The sloping nose of a robot's plastic cover gives way when someone leans on it, so we want a support under it at two points.

The support stands on the flat top of a 12 mm aluminium frame, with an M6 thread through the frame on the support's axis. Straight above that axis the cover's underside is 32.1 mm over the frame, and it falls toward the front at 15°. The cover only lies on the support and is lifted off with a straight pull.

Allow 500 N from a hand or knee. It is dry under the cover. 100 a year, and the slope may still change after the first robots.

The slanted top decides the process. Printed in PA12 it costs nothing extra, and a new slope needs only a new file. The nylon is also kind to the painted cover's inside.

The rest is a 24 mm cylinder cut off at 15°, 32.1 mm high on its axis. A 16 mm bore from above leaves a 4 mm wall and an 8 mm floor. The screw's head and washer sit down in that bore, well clear of the cover, and a 6.6 mm hole passes the shank.

The wall's ring has 251 mm², so 500 N presses it with 2 MPa. That is small for PA12. The screw must be tightened with the slope facing forward, since nothing else keys the part.

CAD program (build123d, mm):

```python
"""Nose rest. The cover lies on it"""

import math
from collections import namedtuple
from build123d import *

X = Vector(1, 0, 0)
Z = Vector(0, 0, 1)
SIDES = (1, -1)  # left, right
CUT = Mode.SUBTRACT
COARSE = {3: 0.5, 4: 0.7, 5: 0.8, 6: 1, 8: 1.25, 10: 1.5, 12: 1.75}  # ISO 261 pitches
CLEAR = {3: 3.4, 4: 4.5, 5: 5.5, 6: 6.6, 8: 9, 10: 11}  # ISO 273 medium holes
LEAD = 0.5
TUB_TOP = 272
PLATE_T = 8
PLATE_TOP = TUB_TOP + PLATE_T
FRAME_T = 12
FRAME_TOP = PLATE_TOP + FRAME_T
DECK = 370
COVER_T = 4
NOSE_FROM = -322
NOSE_SLOPE = 15
REST_D = 24
NOSE_RESTS = [(s * 106, -478) for s in SIDES]
Bore = namedtuple("Bore", "d at along depth kind", defaults=("plain",))  # kind: plain, chamfered, reamed, tapped (through) or blind (tapped)


def sin(degrees):
    return math.sin(math.radians(degrees))


def cos(degrees):
    return math.cos(math.radians(degrees))


def tan(degrees):
    return math.tan(math.radians(degrees))


def rod(d, at, along, length):
    return Solid.make_cylinder(d / 2, length, Plane(at, z_dir=along))


def drill(*bores):
    """Cuts holes in the part being built. A blind thread has three pitches of core hole under it, and a chamfered or reamed hole a lead-in."""
    tools = [rod(b.d, b.at, b.along, b.depth) for b in bores]
    tools += [rod(b.d - COARSE[b.d], b.at, b.along, b.depth + 3 * COARSE[b.d]) for b in bores if b.kind == "blind"]
    tools += [Solid.make_cone(b.d / 2 + LEAD, b.d / 2, LEAD, Plane(b.at, z_dir=b.along)) for b in bores if b.kind in ("chamfered", "reamed")]
    add(tools, mode=CUT)


def nose(y, under=0):
    """The sloping top of the nose at y, or a plane under it."""
    return Plane((0, y, DECK - (NOSE_FROM - y) * tan(NOSE_SLOPE)), x_dir=X, z_dir=(0, -sin(NOSE_SLOPE), cos(NOSE_SLOPE))).offset(-under)


def cover_rest(top):
    with BuildPart() as rest:
        Cylinder(REST_D / 2, DECK - FRAME_TOP, align=(Align.CENTER, Align.CENTER, Align.MIN))
        split(bisect_by=top, keep=Keep.BOTTOM)
        drill(Bore(CLEAR[6], (0, 0, 0), Z, 10), Bore(REST_D - 8, (0, 0, 8), Z, 100))
    return rest.part


y = NOSE_RESTS[0][1]

result = cover_rest(Plane(Pos(0, -y, -FRAME_TOP) * nose(y, COVER_T).location))
```
